- Holds the hood of a pool cleaner to its tray; opened with one finger, without tools.
- Datum: centre of its pivot pin (4 x 67.5, along x); y outward, z up.
- Pocket: 67 wide at z 51, widening to 68.8 at the pin; back wall at y -14. The body's side lies at y 17, its underside at z -13, its top at z 63.
- Hood: two prongs, each 17.5 wide with 23 between them; their ridge peaks at y 3.5, z 60.3. A leg of the hood hangs behind, within x ±14, down to z 27.
- Tray ribs at x ±27 stop the shut latch at y 15, z 51. Their lower ends, at z -5.5, stop the open latch by its foot.
- Ridges on the pocket's sides: crests at x ±32.8, y -2.6, from z 35 to 51.
- Washers 12 across, with screws, close the pin's seats from below at x ±19, y -4.8, z -2.
- Lifting the full machine pulls it up with 68 N. Swing: 30 degrees.
- Sun and chlorine. 40,000 a year.

With 68 N to carry and a pocket to fill, I make the latch a stiff channel in injection-moulded ASA, which stands the sun. It is 65.4 wide with 2.5 mm walls. Its two cheeks run from the pin to the top wall, which hooks over the prongs. At the pin each cheek sees 34 / (2.5 x 4) = 3.4 MPa.

The prongs push up 3.5 outboard of the pin, so the load turns the latch shut. It needs a catch only against rattling. A slit frees a spring finger in each cheek, 22 long and 8 wide, whose bump snaps about 0.65 behind the pocket's ridge. Bending 2.5 mm of wall that far at 20 mm strains it about 0.6%.

A notch 30 wide in the top lets a finger in between the prongs. Two notches in the foot clear the washers and their screws. The tool's cavity forms the face, and a slide at each end forms the spring finger.

The part in FreeCAD (millimetres):

```python
"""Latch."""

import math
import FreeCAD as App
import Part
from FreeCAD import Vector

WALL = 2.5
SHUT_OFF = 5  # the lean of a step on which a mould's halves shut, in degrees
ENDS = (-1, 1)
BELLY_Z = 12
DECK_Z = 88
DECK_R = 11
TRAY_DRAFT = 1.5
HOOK_Z = DECK_Z - WALL
LATCH_L, LATCH_OUT, LATCH_IN, NOTCH_L, NOTCH_Y = 65.4, 148.5, 124, 30, 137.5
PIVOT_Y = 131
PIVOT_Z = 25
LATCH_PIN = (4, 67.5)
KEEPER_X = 19
KEEPER_Y = 126.2
DETENT_ROOT = 22
DETENT_TIP = 44
DETENT_W = 8
DETENT_SLIT = 1.5
DETENT_Y = 126.3
DETENT_H = 0.85
DETENT_RAMP = 25


def outline(*points):
    """A face inside a closed outline."""
    corners = [Vector(*point) for point in points]
    return Part.Face(Part.makePolygon(corners + corners[:1]))


def block(length, width, base, top, draft=1.0):
    """A block that has its size at base and narrows toward top."""
    lean = abs(top - base) * math.tan(math.radians(draft))
    sections = []
    for z, less in ((base, 0), (top, lean)):
        x, y = length / 2 - less, width / 2 - less
        sections.append(Part.makePolygon([Vector(-x, -y, z), Vector(x, -y, z), Vector(x, y, z), Vector(-x, y, z), Vector(-x, -y, z)]))
    return Part.makeLoft(sections, True, True)


def detent_ramp(z, foot, crest, y):
    """A bump between two ramps, seen from above: it stands from x = foot to x = crest."""
    run = abs(crest - foot) / math.tan(math.radians(DETENT_RAMP))
    return outline((foot, y - 0.25 - run, z), (crest, y - 0.25, z), (crest, y + 0.25, z), (foot, y + 0.25 + run, z))


def latch_body(inset, length):
    """Origin on the pin, Y outward."""
    top, low = DECK_Z - PIVOT_Z - inset, BELLY_Z - PIVOT_Z + inset
    lean = (DECK_Z - BELLY_Z) * math.tan(math.radians(TRAY_DRAFT))
    back, face = LATCH_IN - PIVOT_Y, LATCH_OUT - PIVOT_Y - inset
    side = outline((-length, back, low), (-length, face - lean, low + 0.4), (-length, face + 0.3, top - 0.3), (-length, back, top))
    body = side.extrude(Vector(2 * length, 0, 0))
    corners = [e for e in body.Edges if e.BoundBox.XLength > length and e.CenterOfMass.y > back + 1]
    body = body.makeFillet(DECK_R - inset, corners)
    body = body.common(block(length, 200, back, face + 2, 0.5).rotated(Vector(0, 0, 0), Vector(1, 0, 0), -90))
    if inset:  # where the cheeks meet the face
        body = body.makeFillet(1, [e for e in body.Edges if e.BoundBox.XLength < 1 and e.CenterOfMass.y > back + 1])
    return body


def finger_notch():
    back, deep = LATCH_IN - PIVOT_Y - 1, NOTCH_Y - PIVOT_Y
    z = HOOK_Z - PIVOT_Z - 8
    plan = outline((-NOTCH_L / 2 - 3, back, z), (NOTCH_L / 2 + 3, back, z), (NOTCH_L / 2, deep, z), (-NOTCH_L / 2, deep, z))
    notch = plan.extrude(Vector(0, 0, 13))
    return notch.makeFillet(3, [e for e in notch.Edges if e.BoundBox.ZLength > 12 and e.CenterOfMass.y > deep - 1])


def keeper_notches():
    """The washers and their screws pass here, through the latch's foot."""
    notch = block(12.6, 6, KEEPER_Y + 6.3 - PIVOT_Y, LATCH_IN - PIVOT_Y - 1, -SHUT_OFF)
    notch = notch.rotated(Vector(0, 0, 0), Vector(1, 0, 0), -90)
    return [notch.translated(Vector(e * KEEPER_X, 0, BELLY_Z - PIVOT_Z + 1.5)) for e in ENDS]


def detent_slit(end):
    """Frees the spring finger at the back of a cheek."""
    back, top = LATCH_IN - PIVOT_Y, DETENT_TIP + DETENT_SLIT
    front = back + DETENT_W
    x = end * (LATCH_L / 2 - 1.5) - 2.5
    slit = outline((x, back - 1, DETENT_TIP), (x, front, DETENT_TIP), (x, front, DETENT_ROOT), (x, front + DETENT_SLIT, DETENT_ROOT),
                   (x, front + DETENT_SLIT, top), (x, back - 1, top))
    return slit.extrude(Vector(5, 0, 0))


def make_latch():
    """A stiff channel: its cheeks run from the pin up to the hook."""
    latch = latch_body(0, LATCH_L)
    latch = latch.cut(latch_body(WALL, LATCH_L - 2 * WALL))
    for e in ENDS:
        latch = latch.cut(detent_slit(e))
        ramp = detent_ramp(DETENT_TIP - 3, e * (LATCH_L / 2 - 0.05), e * (LATCH_L / 2 + DETENT_H), DETENT_Y - PIVOT_Y)
        latch = latch.fuse(ramp.extrude(Vector(0, 0, 3))).removeSplitter()
    latch = latch.cut(finger_notch())
    for notch in keeper_notches():
        latch = latch.cut(notch)
    pin_hole = Part.makeCylinder(LATCH_PIN[0] / 2 + 0.12, 2 * LATCH_L, Vector(-LATCH_L, 0, 0), Vector(1, 0, 0))
    return latch.cut(pin_hole).removeSplitter()


result = make_latch()
Part.show(result)
```
